All services enter the sorter at one place, low at the rear. This part holds their connectors behind a window in the rear panel, 190 x 70 mm.

It stands on a 40 mm frame rail. Datum: the centreline of the rail's top, below the window's middle. Fixing points lie on that line, 80 mm either side. The window's centre is 70 mm up; the panel's folded edges reach in to 12 mm outward of the datum.

Seen from behind, at 70 mm up:
- mains inlet 62 mm left, body 27 x 19.5 mm, screws 40 mm apart
- main switch in the middle, knob 30 mm, four screws on a 36 mm square
- network coupler 46 mm right, 14.7 x 19.3 mm
- vacuum union 76 mm right, M14

An M4 earth stud sits 62 mm left, 32 mm up. Allow a 50 N pull on the mains plug. Twenty a year.

The connectors need an upright face and the rail offers a level one, so this is an angle: one sheet with one bend. I use 2 mm 5052-H32, which folds without cracking, laser-cut and powder-coated. At twenty a year it needs no tool of its own.

The coat insulates, so a 10 mm spot round the earth stud's hole is masked on the inner face, where a toothed washer bites into bare metal. The edges of the network coupler's opening and of the inlet's two clinch-nut holes are masked too: the coupler has 0.05 mm of play a side, less than the 0.06 mm or more of a usual coat, and the nuts need their full 4.2 mm.

The face is 220 mm wide and 120 mm high. It overlaps the window by 15 mm at the sides and top and runs down to the rail, which closes the straight way to live parts; the 15 mm gap between it and the panel is still to be checked with a test finger. It stands 11 mm outward of the rail's centreline, 1 mm behind the panel's folds, and the panel comes off without touching it.

The foot is 25 mm deep. Its two 9 mm holes end only 2.5 mm from the bend and would be drawn out of round by folding, so they are drilled afterwards.

A 50 N pull, 70 mm up, bends the sheet with 3.5 N m. Over 220 x 2 mm that is 24 MPa.

CAD program (OpenSCAD, mm):

```openscad
// Service plate.

$fn = 96;

PROFILE = 40;
THIN_LUG = 2;
FRAME_LOW = 90;
SILL_Z = FRAME_LOW + PROFILE;
PANEL_DEEP = 16;
PANEL_PROUD = 8;
SERVICE_Z = 200;
SERVICE_W = 220;
INLET_X = -62;
MAIN_SWITCH_X = 0;
NETWORK_X = 46;
BULKHEAD_X = 76;
CLEAR_M4 = 4.5;
CLEAR_M8 = 9;
CLINCH_M3 = 4.2;

t = THIN_LUG;
face = PROFILE / 2 + PANEL_PROUD - PANEL_DEEP - 1;
eps = 0.01;

// Points of an arc about c, from angle a to angle b.
function arc(c, r, a, b, n = 24) =
    [for (i = [0 : n]) let (w = a + (b - a) * i / n) c + r * [cos(w), sin(w)]];

// Section of the sheet, bent with an inside radius of one thickness.
module folded(low, high, t) {
    bend = [face - 2 * t, 2 * t];
    polygon(concat(
        [[low, 0]],
        arc(bend, 2 * t, -90, 0),
        [[face, high], [face - t, high]],
        arc(bend, t, 0, -90),
        [[low, t]]
    ));
}

// A place on the service face: x to the right as seen from behind, y up, z out of the face.
module on_service_face(x, y = 0) {
    translate([0, face, SERVICE_Z - SILL_Z])
        rotate([90, 0, 180])
            translate([x, y, 0])
                children();
}

// A hole down from the origin.
module drill(d, depth) {
    translate([0, 0, -depth - eps])
        cylinder(d = d, h = depth + 2 * eps);
}

// A rectangular opening down from the origin.
module opening(w, h, depth) {
    translate([-w / 2, -h / 2, -depth - eps])
        cube([w, h, depth + 2 * eps]);
}

difference() {
    rotate([90, 0, 90])
        linear_extrude(SERVICE_W, center = true)
            folded(-14, SERVICE_Z - SILL_Z + 50, t);

    // Service holes
    for (x = [-80, 80])
        translate([x, 0, t]) drill(CLEAR_M8, t);

    // IEC 60320 C14; keystone
    on_service_face(INLET_X) opening(27.5, 20, t);
    on_service_face(NETWORK_X) opening(14.8, 19.4, t);

    // Inlet holes
    for (x = [-20, 20])
        on_service_face(INLET_X + x) drill(CLINCH_M3, t);

    // Main switch holes and earth stud
    for (x = [-18, 18], y = [-18, 18])
        on_service_face(MAIN_SWITCH_X + x, y) drill(CLEAR_M4, t);
    on_service_face(INLET_X, -38) drill(CLEAR_M4, t);

    // Main switch and bulkhead
    on_service_face(MAIN_SWITCH_X) drill(32, t);
    on_service_face(BULKHEAD_X) drill(14.2, t);
}
```
